A servo's lead screw sticks out through the rear wall of its nylon frame. Something on that end must stop the screw from being pulled forward, while it spins with it.

What it meets, in mm from the wall's thrust face:
- Screw tail: steel, 0.55 across (0/-0.045), running on to 3.7. A fine diamond knurl, 0.58 at most, spans 0.25 to 1.2.
- Thrust face: greased nylon, sunk 0.03 into the wall in a circle of 1.6, round a 0.6 hole with a 0.03 broken edge.

What it must do:
- Hold 3 N toward the wall without creeping along the tail.
- Turn at up to 17,300 rpm with little friction.
- Let the assembler set the screw's total end play to 0.2 as it goes on.
- Work in damp air from 0 to 50 °C.

Yearly need: 200,000, fitted without glue.

End play has to be set during assembly, so a collar that can be pressed to any position suits better than a clip in a fixed groove. It is pushed up to a shim and stays there.

Acetal runs well on greased nylon, and moulding suits the volume. The 0.5 mm bore, held to +0.005/-0.055, is 0 to 0.105 mm tight on the plain tail, and the knurl bites deeper. A small cone at the mouth starts it on the tail.

The plain nose is 1.4 mm across and 0.15 mm long. It enters the 1.6 mm recess and keeps the wider body about 0.12 mm off the wall. At 3 N its face carries 3/1.2 = 2.5 MPa.

The body is 1.9 mm across, which gives a 0.7 mm wall that fills easily, and the whole collar is 1.1 mm long. Six shallow flutes run along the body but stop at the nose, so that no edge scrapes the thrust face.

The part in CadQuery (millimetres):

```python
"""Retainer. A fluted collar, along z from the plain nose that bears on the frame's rear wall."""

import cadquery as cq

LEAD_IN = 0.08  # the cone that breaks the mouth of a bore
THRUST_D = 1.4
RETAINER_D, RETAINER_L = 1.9, 1.1
RETAINER_NOSE = 0.15  # plain, so that no flute touches the wall
RETAINER_BORE = 0.5  # 0.05 tight on the tail, whose knurl bites deeper
FLUTES, FLUTE_D, FLUTE_DEPTH = 6, 0.45, 0.12

collar = cq.Workplane("XY").workplane(offset=RETAINER_NOSE)
flutes = (
    collar.polarArray(RETAINER_D / 2 + FLUTE_D / 2 - FLUTE_DEPTH, 0, 360, FLUTES)
    .circle(FLUTE_D / 2)
    .extrude(RETAINER_L - RETAINER_NOSE)
)
nose = cq.Workplane("XY").circle(THRUST_D / 2).extrude(RETAINER_NOSE)

retainer = (
    collar.circle(RETAINER_D / 2)
    .extrude(RETAINER_L - RETAINER_NOSE)
    .cut(flutes)
    .union(nose)
    .cut(cq.Workplane("XY").circle(RETAINER_BORE / 2).extrude(RETAINER_L))
    .faces("<Z")
    .edges(cq.selectors.RadiusNthSelector(0))
    .chamfer(LEAD_IN)
)

result = retainer
```
